Each leg of a pallet conveyor stands on a bought levelling foot. We need the piece that joins them.

- The leg is a 40 x 40 x 3 mm mild steel tube, cut square 70 mm above the floor and welded to your piece.
- The foot has an upright M16 stud on the leg's axis, whose tip is 120 mm above the floor. Its own hexagon ends at 28 mm.
- A standard M16 nut, 14.8 mm high, locks the stud from below and needs a flat face.
- Load: 9 kN down each leg, with two full pallets on the module.
- The leg is zinc-plated after welding.
- 320 a year.

The stud must carry 9 kN into a thin tube and still be adjustable, so the piece is a thick threaded plate under the leg's end.

At 20 mm it gives the M16 thread 1.25 diameters of engagement. Its underside then lies 50 mm above the floor. With the lock nut on, 7 mm remain above the foot's hexagon for lowering the leg. The stud's spare length goes up inside the tube.

The plate is 54 mm square, which leaves a 7 mm ledge round the tube for a fillet weld on all four sides. A plug pushed inside the tube would have no such ledge. The corners are rounded to 8 mm. S235 welds readily to the leg, and laser cutting leaves only the thread to be made.

The part in FreeCAD (millimetres):

```python
"""Leg plug. Its underside lies on z = 0, which is 50 mm above the floor."""

import FreeCAD as App
import Part
from FreeCAD import Vector

LEG_PLUG = (54, 54, 20)

plate = Part.makeBox(*LEG_PLUG, Vector(-LEG_PLUG[0] / 2, -LEG_PLUG[1] / 2, 0))
plate = plate.makeFillet(8, [e for e in plate.Edges if e.BoundBox.ZLength > LEG_PLUG[2] / 2])
plate = plate.cut(Part.makeCylinder(16 / 2, LEG_PLUG[2]))

result = plate
Part.show(result)
```
